The round wall of a cover keeps coolant and chips off the switches and cable loops at the tail of a tilting machine table. It stands on a flat ring, 390 inside and 460 outside, whose six M6 screws lie on a 434 circle, and a lid of about 10 kg with its fittings closes it 224 above that ring. The lid's six M6 screws go into a second ring, 393.8 across and 6 thick, which is welded inside the wall's far end, flush with its edge. Inside, a fixed switch plate is 382 across and the cable loops reach 387, and the screw heads outside must stay free for a key; 20 a year are made.

The cable loops need more than 387 inside, and the 10 mm heads on the 434 circle begin at 424. An outside diameter of 400 lies between: it leaves 12 mm beside each head, and with 3 mm sheet the inside is 394, which clears the loops by 3.5 all round.

A tube of this size is easily rolled. The blank is laser-cut from mild steel, about 1,247 long at the middle of the sheet and 224 wide, then rolled and welded along one seam. The lid's 10 kg hardly stresses a closed tube. The 3 mm is for welding it to thicker rings at both ends without pulling it out of round, and for knocks from handling. It is painted after welding, so that the seams are covered too.

CAD program (FreeCAD, mm):

```python
"""Tail cover shell."""

import FreeCAD as App
import Part
from FreeCAD import Vector

BASE_L = 1500
TAIL_T = 200
TAIL_COVER_D, TAIL_COVER_END, TAIL_SHEET = 400, 1010, 3
TAIL_X = BASE_L / 2 - TAIL_T
TAIL_CAP_T = 24
LID_T = 6


def ring(r0, r1, z0, z1):
    base = Vector(0, 0, z0)
    return Part.makeCylinder(r1, z1 - z0, base).cut(Part.makeCylinder(r0, z1 - z0, base))


TAIL_CAP_TOP = TAIL_T + TAIL_CAP_T
TAIL_SHELL_START = TAIL_CAP_TOP + LID_T
TAIL_SHELL_L, TAIL_SHELL_R = TAIL_COVER_END - LID_T - TAIL_X - TAIL_SHELL_START, TAIL_COVER_D / 2 - TAIL_SHEET

result = ring(TAIL_SHELL_R, TAIL_COVER_D / 2, 0, TAIL_SHELL_L)
Part.show(result)
```
